This is the cross beam that a jack pushes up to raise a machine stand's upper frame. It spans between two side members, 50 mm square, whose inner faces are 788.2 mm apart, and is welded to both.

Take the middle of the span as datum. The jack's top plate, 142 mm long and 50 mm wide, lies against the underside. Two M8 bolts at ±59 mm go down through beam and plate, with their heads on top. Round each bolt, inside the beam, stands a steel tube of 13 mm outside diameter that keeps the bolt from crushing it; it is fitted from above after welding.

The jack pushes with up to 1.8 kN, and the beam must not take a set. Indoor use, 200 a year.

At 1.8 kN each end carries 0.9 kN. The weakest section is at the bolt holes, 335 mm from the end, where the moment is 0.9 kN × 335 mm = 302 N m. I use 50 × 50 × 1.6 mm square tube in S235. With the holes taken out, about 3.7 cm³ of section modulus is left, so the stress is near 80 MPa, a third of yield. The 50 mm section also matches the side members, so top and bottom lie flush for the welds.

The tube is sawn to 788.2 mm with square ends. At ±59 mm a 9 mm hole, clearance for M8, goes through both walls. The upper one is then opened to 13.5 mm. The 13 mm tubes drop through it and stand on the lower wall, so the bolt's squeeze goes through them and not through the thin sides. The beam is powder coated with the rest of the frame.

The part in CadQuery (millimetres):

```python
"""Lift beam."""

import cadquery as cq

INCH = 25.4
UPPER_TUBE = 50
CORNER_R = 3.5
WALL = 1.6
SPAN = 33 * INCH
LIFT_BEAM_L = SPAN - UPPER_TUBE
TOP_BOLT_X = 59
BOLT_HOLE = 9
SPACER_D = 13
SPACER_PLAY = 0.5


def tube(size, wall, length, corner_r=CORNER_R):
    """Square tube along x."""
    bore = size - 2 * wall
    outer = cq.Workplane("XY").box(length, size, size).edges("|X").fillet(corner_r)
    inner = cq.Workplane("XY").box(length, bore, bore).edges("|X").fillet(corner_r - wall)
    return outer.cut(inner)


size = UPPER_TUBE
length = LIFT_BEAM_L
bolt_x = TOP_BOLT_X
hole_d = BOLT_HOLE
spacer_d = SPACER_D

result = (
    tube(size, WALL, length)
    .faces(">Z")
    .workplane(centerOption="CenterOfBoundBox")
    .rarray(2 * bolt_x, 1, 2, 1)
    .cboreHole(hole_d, spacer_d + SPACER_PLAY, 2 * WALL)
)
```
